Two of these guide a cable loop round a robot's waist, one lying on the fixed floor and one hanging from the turning ceiling 158 mm above it, so 800 are needed a year. The cables run in a steel spring guard of Ø32 at radius 113 mm from the waist axis, which presses outward and rolls from one trough into the other over an arc of 190°, in a ring free from radius 96 to 134. Each seat has three M4 threads at radius 113, 75° apart, and in the ceiling a 36 mm wide boss comes in to radius 130, centred 10° from the middle thread.

A steel spring rubs and rolls here for years, so the trough is nylon, which is quiet and wears slowly. With 800 a year of one shape, a simple mould pays, provided the same piece serves floor and ceiling. The screw pattern is symmetrical about its middle, so it does.

The section is an L: a 3 mm floor and an outer wall only, because the guard pushes outward. The wall starts at radius 129.2, which is 0.2 mm beyond the guard, and rises to 38 mm, past the guard's top at 35. It thins from about 2.5 mm at the root to 1 mm at the lip, and its faces and ends are drafted to leave the mould.

Where the ceiling's boss comes in, a 40 mm gap is left in the wall, and the boss itself guides the cable there. The lower trough has the same gap without needing it. The screws are countersunk, so nothing catches the spring.

The model, in FreeCAD:

```python
"""Harness trough. One lies in the base and one hangs in the turret: the loop rolls from the one into the other"""

import math
import FreeCAD as App
import Part
from FreeCAD import Vector


def polar(r, angle, at=(0, 0)):
    return at[0] + r * math.cos(math.radians(angle)), at[1] + r * math.sin(math.radians(angle))


def panel(wide, high, r, at=(0, 0), level=0):
    """The wire of a rounded rectangle."""
    u, v = wide / 2 - r, high / 2 - r
    arcs = []
    for k, (x, y) in enumerate([(u, v), (-u, v), (-u, -v), (u, -v)]):
        circle = Part.Circle(Vector(at[0] + x, at[1] + y, level), Vector(0, 0, 1), r)
        arcs.append(Part.ArcOfCircle(circle, k * math.pi / 2, (k + 1) * math.pi / 2))
    edges = []
    for k, arc in enumerate(arcs):
        edges += [Part.LineSegment(arcs[k - 1].EndPoint, arc.StartPoint).toShape(), arc.toShape()]
    return Part.Wire(edges)


DRAFT = 1.5
CLEAR = {3: 3.4, 4: 4.5, 5: 5.5, 6: 6.6, 8: 9, 10: 11, 12: 13.5, 14: 15.5}
GUARD_D = 32
TIE_FOOT = 3
LOOP = {"r": 113, "trough": (-105, 85)}
TROUGH_TURN = sum(LOOP["trough"]) / 2
TROUGH_SCREWS = (-75, 0, 75)
TROUGH_H = 38
STOP_PIN = {"boss": 36}
STOP_PIN_AT = (138, 0)
ORIGIN, Z = Vector(0, 0, 0), Vector(0, 0, 1)


def boss(wide, high, r, at, root, tip, draft=DRAFT):
    """A drafted extrusion that has the panel's outline at its tip."""
    grow = abs(tip - root) * math.tan(math.radians(draft))
    return Part.makeLoft([panel(wide, high, r, at, tip), panel(wide + 2 * grow, high + 2 * grow, r + grow, at, root)], True, True)


def clearance(top, spot, screw, depth, cone):
    """A through hole with a countersink of diameter cone."""
    d = CLEAR[screw]
    sink = (cone - d) / 2
    hole = Part.makeCylinder(d / 2, depth - sink, Vector(spot[0], spot[1], top - depth))
    return hole.fuse(Part.makeCone(d / 2, cone / 2, sink, Vector(spot[0], spot[1], top - sink)))


inner = LOOP["r"] - GUARD_D / 2
wall = LOOP["r"] + GUARD_D / 2 + 0.2
sweep = LOOP["trough"][1] - LOOP["trough"][0]

corners = [(inner, 0), (wall + 2.6, 0), (wall + 2, TROUGH_H), (wall + 1, TROUGH_H), (wall + 0.5, TROUGH_H - 3), (wall, TIE_FOOT), (inner + 0.1, TIE_FOOT)]
profile = Part.Face(Part.makePolygon([Vector(x, 0, z) for x, z in corners + corners[:1]]))
trough = profile.rotated(ORIGIN, Z, -sweep / 2).revolve(ORIGIN, Z, sweep)
trough = trough.makeFillet(1.5, [e for e in trough.Edges if isinstance(e.Curve, Part.Circle) and abs(e.Curve.Radius - wall) < 0.01])

# draft on the ends
for side in (1, -1):
    wedge = [(0, 0), (side, TROUGH_H), (-3 * side, TROUGH_H), (0, 0)]
    end = Part.Face(Part.makePolygon([Vector(inner - 5, y, z) for y, z in wedge])).extrude(Vector(wall - inner + 10, 0, 0))
    trough = trough.cut(end.rotated(ORIGIN, Z, side * sweep / 2))

# here the stop pin's boss is the wall
trough = trough.cut(boss(26, STOP_PIN["boss"] + 4, 1, STOP_PIN_AT, TROUGH_H, 0).rotated(ORIGIN, Z, TROUGH_TURN))

for angle in TROUGH_SCREWS:
    trough = trough.cut(clearance(TIE_FOOT, polar(LOOP["r"], angle), 4, TIE_FOOT, cone=9))

result = trough.removeSplitter()
Part.show(result)
```
